Job: lock a drone's folding arm, both open for flight and folded. Take the pawl's own pin as datum: 5 mm, level, across the arm; x outboard, z up.

The arm's pivot is at x = 17, z = 0. The arm's knuckle has two cheeks, each 3.2 wide with 7.6 between them. Open, they present a face at radius 12.64 about the datum, from 30 to 49 degrees below level; the pawl must stand inboard of it. Folded, they present a face at radius 8.36 over much the same angles, and the pawl must hook outboard of it. A hand on the arm puts 1.9 kN through the open lock, which may neither open nor jam.

A fork encloses it, 14.2 wide inside, with a floor at z = -2 inboard of x = -7.5 to rest on. A spring pushes outboard with at least 4 N at x = -4.5, z = -6. A finger button is fixed underneath and swings the pawl 20 degrees inboard to release it. Outdoors; 320 a year.

The lock must hold 1.9 kN and still open with a finger. So both working flanks of the tooth are arcs about the pawl's own pin: the force runs straight through the pin and has no lever to turn it.

The outer flank, at radius 12.6, leaves 0.04 of play in flight. The inner one, at 8.6, leaves 0.24 when folded, where a looser arm does no harm. The tooth is 14 wide to meet both cheeks. Inside radius 8.6 the sides are cut back to a web of 7.4, which passes between them. Contact is about 1,900 / (6.4 x 3.6) = 82 MPa.

I mill it from 7075-T6, with the outer flank and the pin hole in one set-up so that they stay true to each other. The inner flank lies in a recess on each side of the web, so half of it is milled after the part is turned over; its 0.24 of play allows for that. Hard anodising and grease protect the sliding faces.

A tail 3 thick rests on the fork's floor and sets the locked position. The flat back takes the spring, and the flat sole at z = -12 has an M3 thread for the button.

The model, in build123d:

```python
"""Latch pawl. Here x and z are measured from the arm's pivot, so the pawl's own pin lies at x = -17."""

import math
from build123d import *

FORK_FLOOR = -2
PIN_HOLE = 5.03
KNUCKLE_W = 14
FOLD_FILLET = 2.1
PAWL_X, PAWL_HUB, PAWL_WEB, PAWL_SOLE, PAWL_TAIL, PAWL_THREAD = -17, 4.5, 7.4, -12, (-27.5, 3), 6
TOOTH_R = (8.4, 12.6)
TOOTH_TIP = 33
PAWL_RECESS = 8.6  # the tooth's back; the folded arm's hook has more play, since its stop and flank come from several set-ups
PAWL_BACK = PAWL_X - PAWL_HUB
UP = (Align.CENTER, Align.CENTER, Align.MIN)


def sin(a):
    return math.sin(math.radians(a))


def cos(a):
    return math.cos(math.radians(a))


def rounds(points, d, z, mode=Mode.SUBTRACT):
    """Upright holes (or bosses) from z[0] to z[1] at the given places."""
    add([Solid.make_cylinder(d / 2, z[1] - z[0], Plane((x, y, z[0]))) for x, y in points], mode=mode)


def swung(x, z, fold):
    """The place on a knuckle that comes to lie at x, z when its arm is folded so far."""
    return (x * cos(fold) - z * sin(fold), x * sin(fold) + z * cos(fold))


def from_pawl(radius, down, fold=0):
    """The place at a radius from the pawl's pin, so many degrees down from the pivot's direction."""
    return swung(PAWL_X + radius * cos(down), -radius * sin(down), fold)


def pawl_plan():
    """From the side: tooth, sole for the button, back for the spring, and a tail that rests on the fork's floor."""
    front, (tail, thick) = TOOTH_R[1], PAWL_TAIL
    neck, heel = from_pawl(TOOTH_R[0] - 1.5, TOOTH_TIP), (PAWL_BACK, FORK_FLOOR)
    with BuildSketch() as plan:
        with BuildLine():
            flank = RadiusArc(from_pawl(front, TOOTH_TIP), from_pawl(front, math.degrees(math.asin(-PAWL_SOLE / front))), front)
            hub = RadiusArc(from_pawl(PAWL_HUB, -110), from_pawl(PAWL_HUB, -15), PAWL_HUB)
            Polyline(flank @ 1, (PAWL_BACK, PAWL_SOLE), heel, (tail, FORK_FLOOR), (tail, FORK_FLOOR + thick), hub @ 0)
            Polyline(hub @ 1, neck, flank @ 0)
        make_face()
        fillet([plan.vertices().sort_by_distance(corner)[0] for corner in (neck, heel)], FOLD_FILLET)
    return plan.sketch


with BuildPart() as pawl:
    extrude(Plane.XZ * pawl_plan(), KNUCKLE_W / 2, both=True)
    with Locations([Pos(PAWL_X, side * PAWL_WEB / 2, 0) * Rot(-90 * side, 0, 0) for side in (1, -1)]):  # its web lies between the knuckle's cheeks
        Cylinder(PAWL_RECESS, KNUCKLE_W, align=UP, mode=Mode.SUBTRACT)
    with Locations(Pos(PAWL_X, 0, 0) * Rot(90, 0, 0)):
        Cylinder(PIN_HOLE / 2, KNUCKLE_W, mode=Mode.SUBTRACT)
    rounds([(PAWL_X, 0)], 2.5, (PAWL_SOLE, PAWL_SOLE + PAWL_THREAD + 1.5))
    rounds([(PAWL_X, 0)], 3, (PAWL_SOLE, PAWL_SOLE + PAWL_THREAD))  # M3

result = pawl.part
```
